Hold an electronics plate behind a frame of 20 x 20 slotted rails. The datum is the rails' rear face.

At each of four points, 220 apart across and 140 in height, a rail has a 5.5 hole from front to rear. The plate is 3 thick, with 5.5 holes at the same points. Its front carries circuit boards; with their sockets they stand 13.6 off the plate. Leads leave the sockets forward. Some pass on between the rails; the others turn sideways in layers, the highest reaching 35 beyond the sockets. They must not rub on the rails.

Plate and boards weigh under 1 kg and sway slowly with the wearer. The plate should come off from behind. Four supports per machine, one machine a year.

The leads set the length. Boards and sockets take 13.6 and the leads 35, so at least 48.6 is needed between rail and plate. I make it 60, which leaves about 11 mm free.

Four short lengths of the frame's own 20 x 20 profile do this, sawn from 6063-T6 offcuts. Under 1 kg on four of them is no load worth a sum. The square end gives the plate a broad seat, and covers the rail's slot where it is screwed on.

The core is tapped M5 at both ends, 12.5 deep. A 30 mm screw through the rail and its washer reaches 8.8 mm into one end. From behind, a 12 mm screw through the plate reaches 9 mm into the other, so the plate comes off without touching the frame.

CAD program (build123d, mm):

```python
"""Pack stub. z runs to the rear, and the rails' rear face lies on z = 265."""

import math
from typing import NamedTuple
from build123d import *

X, Y, Z = Vector(1, 0, 0), Vector(0, 1, 0), Vector(0, 0, 1)
HANGING = (Align.CENTER, Align.CENTER, Align.MAX)
CLEAR = {3: 3.4, 4: 4.5, 5: 5.5, 6: 6.6, 8: 9}  # clearance holes
HIP_Y = -15
HIP_Z = 1215
SPREAD_Z = HIP_Z + 30
THIGH, SHANK = 410, 450
WAIST_Z = 1470
SHOULDER_Y = 30


class Series(NamedTuple):
    """A family of slotted aluminium profile, with the slot nut and screw seat that suit it."""
    size: float
    slot: float
    lip: float
    room: float
    floor: float
    web: float
    corner: float
    core: float
    core_thread: int
    nut_thread: int
    sink: float


S30 = Series(size=30, slot=8.2, lip=2.2, room=16.5, floor=6, web=1.6, corner=2, core=6.8, core_thread=8, nut_thread=6, sink=9)
S20 = Series(size=20, slot=6.2, lip=1.8, room=11, floor=4.5, web=1.2, corner=1.5, core=4.2, core_thread=5, nut_thread=5, sink=0)
SINK_D, CORE_TAP = 9, 2.5  # seat of an M5 cap screw; depth of a tapped core, in diameters


class Pivot(NamedTuple):
    """A hinge: two cheeks or plates carry ball bearings, and a shoulder screw clamps the next link, hub thick, between them."""
    name: str
    hub: float
    bearing: str
    pin: float
    seat: float
    wide: float
    ring: float
    thread: int
    spacer: float
    sleeve: float
    flange: float
    cheek: float
    head: float


LEG = Pivot("Leg", S30.size, "6000", pin=10, seat=26, wide=8, ring=15.1, thread=8, spacer=2.5, sleeve=16, flange=25, cheek=12, head=20)
ARM = Pivot("Arm", S20.size, "608", pin=8, seat=22, wide=7, ring=12.5, thread=6, spacer=2, sleeve=11, flange=18, cheek=10, head=17)
CHEEK_GAP = 36
CHEEK_BOLTS = (53, 103)
CHEEK_BOLT = 6
KNEE_HORN = 30
CLEVIS_SCREW = 9
HIP_ANCHOR, HIP_LEVER, KNEE_LEVER = 335, 90, 247
SHOULDER_ANCHOR = 255
WAIST_ANCHOR_Z, WAIST_LEVER = 1303, 72
DECK_Z = 275
RAIL = 255
MAST_Y = (160, 255)
MAST_TOP = 1490
RAIL_IN = RAIL - S30.size / 2
MAST_FRONT, MAST_REAR = MAST_Y[0] - S30.size / 2, MAST_Y[1] + S30.size / 2
CELLS = (-S30.size / 2, S30.size / 2)
GUSSET_HOLES = (50, 120)
STRUT_ANGLE = 45
STRUT_Y = -225
STRUT_RUN = MAST_FRONT - STRUT_Y
CROSSBAR_T = 21
CROSSBAR_END = 12
FORK_OFFSET = CROSSBAR_T - CROSSBAR_END / 2
FORK_Y = (MAST_FRONT - FORK_OFFSET, MAST_REAR + FORK_OFFSET)
ANCHOR_Z = 1094
LINK_END = HIP_ANCHOR + 32
LINK_DROP = 185
BRACE_OVER = 18
BRACE_TOP, BRACE_FOOT = Vector(0, FORK_Y[0] - HIP_Y, S30.size), Vector(0, LINK_END + S30.size / 2, -LINK_DROP)
BRACE_LONG = round((BRACE_FOOT - BRACE_TOP).length, 1)
SEAT_D = 25
SEAT_Z = 945
SOLE_WIDE = 135
PACK_X, PACK_Z, PACK_CROSS_Z, POST_TOP = 140, (1520, 1660), (1540, 1640), 1722
PACK_REAR = MAST_Y[1] + S20.size / 2
PACK_CELLS = (-S20.size / 2, S20.size / 2)
WING_T = 10
WING_BOLTS = (1682, 1710)
WING_Y = [y - (S20.size + WING_T) / 2 for y in MAST_Y]
UPRIGHT_X = 45
STUB_X = 110
STUB_LONG = 60


class Hole(NamedTuple):
    """A cross hole in a bar, drilled from the face that looks along way, with a seat sink deep."""
    z: float
    way: Vector
    d: float
    off: float = 0
    sink: float = 0
    reamed: bool = False


class Bar(NamedTuple):
    """A length of profile along z, cells wide in x. tapped: -1 for the start, 1 for the end. heavy: more wall round the closed cell."""
    series: Series
    cells: int
    start: float
    end: float
    holes: list = []
    tapped: tuple = ()
    mitre: float = 0
    heavy: float = 0


def cheek_holes(z):
    return [Hole(z + at, X, CLEAR[CHEEK_BOLT]) for at in CHEEK_BOLTS]


def clevis_holes(series, z, face):
    return [Hole(z + s * CLEVIS_SCREW, -face, CLEAR[5], sink=series.sink) for s in (1, -1)]


def spacer_hole(pivot, z=0, way=X):
    return [Hole(z, way, pivot.sleeve, reamed=True)]


BAR_HOLE = 8.5  # M8 through a profile
HEAVY_WALL = 3  # the heavy 30 x 60 profile has the same outside, and this much more wall inside
MAST_HOLES = ([Hole(DECK_Z + z, X, CLEAR[6]) for z in GUSSET_HOLES] + [Hole(SPREAD_Z, Y, LEG.pin, x, reamed=True) for x in CELLS] + spacer_hole(LEG, WAIST_Z, Y)
              + [Hole(SEAT_Z, X, CLEAR[8]), Hole(SEAT_Z, Y, SEAT_D, reamed=True)])
SPINE_HOLES = [Hole(x, X, CLEAR[5]) for x in PACK_CELLS]
REAR_WALL_HOLES = [Hole(s * x, way, CLEAR[5]) for s in (1, -1) for x, way in ((UPRIGHT_X, X), (STUB_X, Y))]
BARS = {
    "Front rail": Bar(S30, 1, -RAIL - S30.size / 2, RAIL + S30.size / 2, [Hole(x, X, BAR_HOLE) for x in CELLS]),
    "Rear rail": Bar(S30, 1, -RAIL - S30.size / 2, RAIL + S30.size / 2),
    "Inner rail": Bar(S30, 1, -RAIL_IN, RAIL_IN),
    "Spine": Bar(S30, 2, -RAIL_IN, MAST_FRONT, tapped=(-1,)),
    "Front mast": Bar(S30, 2, DECK_Z, MAST_TOP, MAST_HOLES),
    "Rear mast": Bar(S30, 2, DECK_Z, MAST_TOP, MAST_HOLES + [Hole(ANCHOR_Z, Y, LEG.pin, x, reamed=True) for x in CELLS] + clevis_holes(S30, WAIST_ANCHOR_Z, X)),
    "Strut": Bar(S30, 2, S30.size / 2, STRUT_RUN / math.cos(math.radians(STRUT_ANGLE)) - S30.size / 2, mitre=STRUT_ANGLE),
    # The closed cell of the heavy double profile bears the twist of the hip spread, and of a step on the sole; cheeks on its lower half, forks across both
    "Hip bar": Bar(S30, 2, CHEEK_GAP, LINK_END, [Hole(z, Y, CLEAR[CHEEK_BOLT], CELLS[1]) for z in CHEEK_BOLTS] + clevis_holes(S30, HIP_ANCHOR, X)
                   + [Hole(y - HIP_Y, Y, BAR_HOLE, x) for y in FORK_Y for x in CELLS], tapped=(1,), heavy=HEAVY_WALL),
    "Hip drop bar": Bar(S30, 1, -LINK_DROP - BRACE_OVER, 1.5 * S30.size, [Hole(z, Y, BAR_HOLE) for z in (0, S30.size)] + [Hole(-LINK_DROP, X, BAR_HOLE)]),
    "Hip brace": Bar(S30, 1, -BRACE_OVER, BRACE_LONG + BRACE_OVER, [Hole(z, X, BAR_HOLE) for z in (0, BRACE_LONG)]),
    "Thigh bar": Bar(S30, 1, CHEEK_GAP - THIGH, LEG.head, spacer_hole(LEG) + cheek_holes(-THIGH) + clevis_holes(S30, -HIP_LEVER, Y) + clevis_holes(S30, CHEEK_BOLTS[0] - THIGH, Y)),
    "Shank bar": Bar(S30, 1, -SHANK, KNEE_HORN, spacer_hole(LEG) + clevis_holes(S30, -KNEE_LEVER, Y), tapped=(-1,)),
    "Sole bar": Bar(S30, 1, -S30.size / 2, SOLE_WIDE - S30.size / 2, [Hole(0, X, BAR_HOLE)]),
    "Pack rail": Bar(S20, 1, S20.size / 2 - PACK_X, PACK_X - S20.size / 2, tapped=(-1, 1)),
    "Pack lever rail": Bar(S20, 1, S20.size / 2 - PACK_X, PACK_X - S20.size / 2, clevis_holes(S20, WAIST_LEVER, -X) + REAR_WALL_HOLES, tapped=(-1, 1)),
    "Pack top rail": Bar(S20, 1, S20.size / 2 - PACK_X, PACK_X - S20.size / 2, SPINE_HOLES, tapped=(-1, 1)),
    "Pack rear rail": Bar(S20, 1, S20.size / 2 - PACK_X, PACK_X - S20.size / 2, SPINE_HOLES + REAR_WALL_HOLES, tapped=(-1, 1)),
    "Pack cross rail": Bar(S20, 1, MAST_Y[0] + S20.size / 2, MAST_Y[1] - S20.size / 2, tapped=(-1, 1)),
    "Pack spine": Bar(S20, 2, PACK_Z[0] + S20.size / 2, PACK_Z[1] - S20.size / 2, tapped=(1,)),
    "Pack post": Bar(S20, 1, PACK_Z[0] - S20.size / 2, POST_TOP, [Hole(z, X, CLEAR[5]) for z in PACK_Z] + [Hole(z, Y, CLEAR[5]) for z in PACK_CROSS_Z + WING_BOLTS]),
    "Pack upright": Bar(S20, 1, PACK_Z[0] + S20.size / 2, PACK_Z[1] - S20.size / 2, tapped=(-1, 1)),
    "Pack stub": Bar(S20, 1, PACK_REAR, PACK_REAR + STUB_LONG, tapped=(-1, 1)),
    "Shoulder bar": Bar(S20, 1, -ARM.head, SHOULDER_ANCHOR + 20, spacer_hole(ARM) + clevis_holes(S20, SHOULDER_ANCHOR, Y)
                        + [Hole(y - SHOULDER_Y, X, CLEAR[5]) for y in WING_Y]),
}


def facing(point, z_dir, x_dir=None):
    """A place at point, with its z along z_dir."""
    return Location(Plane(origin=point, x_dir=x_dir, z_dir=z_dir))


def cell_centres(series, cells):
    return [(k - (cells - 1) / 2) * series.size for k in range(cells)]


def profile(series, cells, heavy=0):
    """The section of a slotted profile, one or two cells wide."""
    half, under = series.size / 2, series.size / 2 - series.lip
    flank = [(series.slot / 2, half), (series.slot / 2, under), (series.room / 2, under),
             (series.room / 2, series.room / 2 + series.web), (series.floor - series.web, series.floor)]
    centres = cell_centres(series, cells)
    slots = [Pos(x, 0) * Rot(0, 0, turn) for x in centres for turn in (0, 180)] + [Pos(centres[0], 0) * Rot(0, 0, 90), Pos(centres[-1], 0) * Rot(0, 0, -90)]
    with BuildSketch() as section:
        RectangleRounded(series.size * cells, series.size, series.corner)
        with Locations(*slots):
            Polygon(*flank[::-1], *[(-x, y) for x, y in flank], align=None, mode=Mode.SUBTRACT)
        with Locations(*[Pos(x, 0) * Rot(0, 0, 40) for x in centres]):
            Circle(series.core / 2, mode=Mode.SUBTRACT)
        if cells == 2:
            neck, belly, roof = half - series.room / 2 - series.web - heavy, half - series.floor - heavy, under - heavy
            side = [(neck, -roof), (neck, -series.room / 2), (belly, series.web - series.floor),
                    (belly, series.floor - series.web), (neck, series.room / 2), (neck, roof)]
            Polygon(*side, *[(-x, -y) for x, y in side], align=None, mode=Mode.SUBTRACT)
    return section.sketch


def hole_mouth(bar, hole):
    """Where a cross hole starts, and how far it is through."""
    through = bar.series.size * (bar.cells if hole.way.X else 1)
    return hole.way * through / 2 + X * hole.off + Z * hole.z, through


name = "Pack stub"

bar = BARS[name]
spare = bar.series.size if bar.mitre else 0
with BuildPart() as part:
    with BuildSketch(Plane.XY.offset(bar.start - spare)):
        add(profile(bar.series, bar.cells, bar.heavy))
    extrude(amount=bar.end - bar.start + 2 * spare)
    if bar.mitre:
        lean = math.tan(math.radians(bar.mitre))
        split(bisect_by=Plane((0, 0, bar.start), z_dir=(0, lean, 1)))
        split(bisect_by=Plane((0, 0, bar.end), z_dir=(0, lean, -1)))
    for hole in bar.holes:
        mouth, through = hole_mouth(bar, hole)
        with Locations(facing(mouth, hole.way)):
            Cylinder(hole.d / 2, through, align=HANGING, mode=Mode.SUBTRACT)
            if hole.sink:
                Cylinder(SINK_D / 2, hole.sink, align=HANGING, mode=Mode.SUBTRACT)
    for end in bar.tapped:
        with Locations(*[facing((x, 0, bar.end if end > 0 else bar.start), Z * end) for x in cell_centres(bar.series, bar.cells)]):
            Cylinder(bar.series.core_thread / 2, CORE_TAP * bar.series.core_thread, align=HANGING, mode=Mode.SUBTRACT)

result = part.part
```
